The battery of a mobile gait trainer stands on a steel plate in the foot of its column. Something has to keep it from sliding out to the rear.

Requirements:
- Battery: 180 mm wide, 76 mm deep, 170 mm high, 4.2 kg. A strap over the top holds it down; its front is already supported.
- Datum: the bottom edge of the battery's rear face, at mid width. The 12 mm structural steel plate runs on for 13 mm behind it, and has a large opening under the battery.
- The part stands on that ledge, 0.3 mm behind the battery.
- Load: 125 N to the rear, three times the battery's weight, when the trainer hits a door sill.
- For replacement the battery is lifted by 15 mm and drawn out to the rear over the part.
- Dry, inside a cover. Yearly need: 100.

A short length of steel bar, welded to the ledge, does this job. A bent lip on the plate would need a bending step on 12 mm steel, and screws would need holes in a narrow strip.

The 15 mm lift sets the height. At 10 mm the bar catches the battery's foot and still leaves 5 mm when the battery is drawn out over it.

The ledge sets the depth. An 8 mm bar that starts 0.3 mm behind the battery leaves 4.7 mm of plate behind it for the weld. The front stays free of weld, so the battery meets a flat face.

The length is 80 mm, centred, which keeps a battery of 180 mm from turning round a single point. The load of 125 N is trivial for it: 125 / (80 x 10) = 0.16 MPa on the face.

So it is sawn from S235 bar, with no holes and no machining, and painted with the frame.

CAD program (FreeCAD, mm):

```python
"""Battery stop. Y points to the rear and Z up; the origin is on the plate at the bar's front face, 0.3 mm behind the brief's datum."""

import FreeCAD as App
import Part
from FreeCAD import Vector

result = Part.makeBox(80, 8, 10, Vector(-40, 0, 0))
Part.show(result)
```
